Outer half of a folding arm joint on a drone. x runs outward from the joint face on the arm's axis, y toward the folding side, z up; mm.

- Inner half: a 50 diameter head with a 20 cable bore. Its two ears, radius 7, leave an 18.2 slot round an upright 6 mm pin at (0, 16).
- Bearings: two flanged bushes, 6 × 8 × 8, flange 12 × 1.
- A locking sleeve comes from the inner side. Its bore is 50.5, then M54 × 2 from x = 14 to 26.
- Arm tube: 40 outside, starting at x = 22, with an M6 cross bolt along y at x = 55.
- The arm folds 90° and must stop there by itself.
- Rotor lift is up to 231 N at x = 667.
- An 11 mm cable sleeve passes through.
- Wet with pesticide; 1,200 a year.

Nearly everything here is round about one axis, so the socket is turned from 6061-T6 bar. Tongue, stop faces and bolt seats are then milled.

The front is 50 mm across, so the sleeve's 50.5 mm bore passes over it to the M54 × 2 thread at x = 15 to 26. Behind that the barrel is 48 mm. There the lift gives 231 × 638 mm = 147 N m on 5,500 mm³, about 27 MPa.

The tube is bonded over 53 mm with 0.1 mm of glue all round, and the cross bolt backs the bond up. Flats 46 mm apart seat its head and nut.

The tongue is 16 mm thick. With two 1 mm bush flanges it fills 18 of the slot's 18.2 mm. Above and below it, pockets of 7.3 mm radius clear the ears by 0.3 mm. Each pocket ends in a straight face that meets the inner half at 90° and stops the arm. The cable bore opens in a cone toward the tube, so the leads don't chafe.

The model, in CadQuery:

```python
"""Fold socket."""

import math
import cadquery as cq

FOLD = 90  # all arms fold the same way round the body
TUBE = 40
HEAD_D = 50
CABLE_BORE = 20
PIN_Y = 16
EAR = 7  # radius of the knuckle
EAR_ROOM = 7.3
EAR_BLEND = 6.2
EAR_CROWN = 70
TONGUE = 16
BUSH_D = 8  # flanged bush 6 x 8 x 8
BUSH_FLANGE = (12, 1)  # diameter, thickness
LOCK_THREAD = 54  # M54 x 2: the sleeve is a union nut, which bears on the cone behind the root's head and draws the socket against it
LOCK_X = (15, 26)
SOCKET_MOUTH = 2
SOCKET_D = 48
SOCKET_LENGTH = 75
TUBE_START = 22
CROSS_BOLT_X = 55
CROSS_HOLE = 6.4
CROSS_FLAT = (23, 14)  # from the axis, width
HEAD_R = HEAD_D / 2
SOCKET_OUTSIDE = [(-EAR - 0.6, HEAD_R), (LOCK_X[0] - 0.8, HEAD_R), (LOCK_X[0] + 1.2, LOCK_THREAD / 2), (LOCK_X[1], LOCK_THREAD / 2), (LOCK_X[1] + 3, SOCKET_D / 2), (SOCKET_LENGTH - 1, SOCKET_D / 2), (SOCKET_LENGTH, SOCKET_D / 2 - 1)]
SOCKET_INSIDE = [(-EAR - 0.6, CABLE_BORE / 2), (TUBE_START - SOCKET_MOUTH, CABLE_BORE / 2), (TUBE_START, CABLE_BORE / 2 + SOCKET_MOUTH), (TUBE_START, TUBE / 2 + 0.1), (SOCKET_LENGTH - 0.8, TUBE / 2 + 0.1),
                 (SOCKET_LENGTH, TUBE / 2 + 0.9)]  # 0.1 of bond line


def polar(radius, angle, centre=(0, 0)):
    return centre[0] + radius * math.cos(math.radians(angle)), centre[1] + radius * math.sin(math.radians(angle))


def ear_waste(x):
    """The area between the plane at x and the joint face with the knuckle that stands out of it."""
    foot = PIN_Y - math.sqrt((EAR + EAR_BLEND) ** 2 - EAR_BLEND**2)
    share = EAR / (EAR + EAR_BLEND)
    touch = (-EAR_BLEND * share, PIN_Y + (foot - PIN_Y) * share)
    crown = polar(EAR, 180 - EAR_CROWN, (0, PIN_Y))
    end = polar(11, 90 - EAR_CROWN, crown)
    low, far = -HEAD_D / 2 - 2, end[1] + 10
    return (
        cq.Workplane("XY")
        .moveTo(0, low)
        .lineTo(0, foot)
        .tangentArcPoint(touch, relative=False)
        .threePointArc((-EAR, PIN_Y), crown)
        .lineTo(*end)
        .lineTo(end[0], far)
        .lineTo(x, far)
        .lineTo(x, low)
        .close()
    )


def ear_room(fold, x):
    """What the socket leaves free for the root's ears; its last straight is the stop face of the folded arm."""
    start = PIN_Y - math.sqrt((EAR + EAR_BLEND) ** 2 - EAR_BLEND**2) - 0.3
    first = -90 + math.degrees(math.acos(EAR_ROOM / (PIN_Y - start)))
    last = max(90 - fold, first + 1)
    a, b, c = (polar(EAR_ROOM, angle, (0, PIN_Y)) for angle in (first, (first + last) / 2, last))
    end = polar(21, 180 - fold, c)
    far = end[1] + 10
    return (
        cq.Workplane("XY", origin=(0, 0, TONGUE / 2))
        .moveTo(0, start)
        .lineTo(*a)
        .threePointArc(b, c)
        .lineTo(*end)
        .lineTo(end[0], far)
        .lineTo(x, far)
        .lineTo(x, start)
        .close()
    )


# turned body
socket = (
    cq.Workplane("XY")
    .polyline(SOCKET_OUTSIDE + SOCKET_INSIDE[::-1])
    .close()
    .revolve(360, (0, 0, 0), (1, 0, 0))
)

# knuckle, with room for the root's ears on both sides
socket = socket.cut(ear_waste(-10).extrude(HEAD_D, both=True))
room = ear_room(FOLD, -10).extrude(HEAD_D)
socket = socket.cut(room).cut(room.mirror("XY"))

# bush bore, chamfered at both mouths
socket = socket.cut(cq.Workplane("XY").center(0, PIN_Y).circle(BUSH_D / 2).extrude(TONGUE / 2, both=True))
for side in (-1, 1):
    mouth = cq.Solid.makeCone(
        BUSH_D / 2 + BUSH_FLANGE[1], BUSH_D / 2, BUSH_FLANGE[1],
        pnt=cq.Vector(0, PIN_Y, side * TONGUE / 2), dir=cq.Vector(0, 0, -side),
    )
    socket = socket.cut(cq.Workplane(obj=mouth))

# flats and hole for the cross bolt
flat_y = (CROSS_FLAT[0] + HEAD_D) / 2
flats = (
    cq.Workplane("XY")
    .pushPoints([(CROSS_BOLT_X, flat_y), (CROSS_BOLT_X, -flat_y)])
    .box(CROSS_FLAT[1], HEAD_D - CROSS_FLAT[0], HEAD_D)
)
cross_hole = cq.Workplane("XZ").center(CROSS_BOLT_X, 0).circle(CROSS_HOLE / 2).extrude(HEAD_D, both=True)
socket = socket.cut(flats).cut(cross_hole)

result = socket
```
